- Rigid back of a 300 mm suction cup that lifts glass.
- Datum: centre of the face toward the glass. A silicone pad is moulded onto that face and needs flat backing 204 mm across.
- Two shoulder screws hold it, 45 mm either side of centre. Each has 18 mm of M12 thread, less a 2.5 mm washer. A 30 mm spring stands round each washer.
- A G1/8 valve, 58 mm from centre and square to the screws' line, draws the air out.
- Load: up to 75 kPa of vacuum behind the pad, and 2 kN from the pane.
- It must be airtight, light, and safe in rain.
- Quantity: 1,600 a year.

At 1,600 a year a permanent mould pays, and it gives ribs and bosses that would be wasteful to mill. A356 fills such a mould well, is light and stands rain without paint.

The plate is 210 mm across and 6 mm thick, flat toward the pad. Nine ribs, 6 mm wide and 9 mm high, stiffen it between the bosses. Edges, ribs and bosses all taper so the casting leaves the die, and the feet have 1.5 mm fillets.

Three bosses rise to 31 mm above the flat face. Two take M12 holes 26 mm deep, leaving 5 mm closed below so that no air leaks past the screws. Their tops are 30 mm across, the size of the springs. The third is bored right through and tapped G1/8 for the valve.

The part in build123d (millimetres):

```python
"""Cup plate."""

from build123d import *

G18 = (9.728, 0.907)  # G1/8 pipe thread, ISO 228
CUP_STEMS = 45
CUP_PORT = 58
CUP_PLATE_D = 210
CUP_PLATE_T = 6
BOSS_H = 31
STEM_THREAD = (12, 18)
SPRING_D = 30
SIDES = (-1, 1)
DOWN = (0, 0, -1)


def drill(d, way, depth, *spots, sink=0):
    """Holes in the part at hand, from each spot along way; sink is the screw size of a countersink."""
    for spot in spots:
        add(Solid.make_cylinder(d / 2, depth, Plane(spot, z_dir=way)), mode=Mode.SUBTRACT)
        if sink:
            add(Solid.make_cone(1.13 * sink, d / 2, 1.13 * sink - d / 2, Plane(spot, z_dir=way)), mode=Mode.SUBTRACT)


def cup_plate_casting():
    r, t = CUP_PLATE_D / 2, CUP_PLATE_T
    with BuildPart() as p:
        Cone(r, r - 0.5, t, align=(Align.CENTER, Align.CENTER, Align.MIN))
        with Locations((-CUP_STEMS, 0), (CUP_STEMS, 0), (0, CUP_PORT)):
            Cone(16.5, SPRING_D / 2, BOSS_H, align=(Align.CENTER, Align.CENTER, Align.MIN))
        with BuildSketch(Plane.XY.offset(t)), Locations(*[Rot(0, 0, a) * Pos(r / 2 + 7, 0) for a in range(30, 360, 30) if a not in (90, 180)]):
            SlotOverall(r - 30, 6)
        extrude(amount=9, taper=3)
        fillet([e for e in p.edges().filter_by_position(Axis.Z, t - 0.01, t + 0.01) if e.length < 2 * r], 1.5)
    return p.part


with BuildPart() as p:
    add(cup_plate_casting())
    drill(STEM_THREAD[0], DOWN, 26, *[(s * CUP_STEMS, 0, BOSS_H) for s in SIDES])
    drill(G18[0], DOWN, BOSS_H, (0, CUP_PORT, BOSS_H))

result = p.part
```
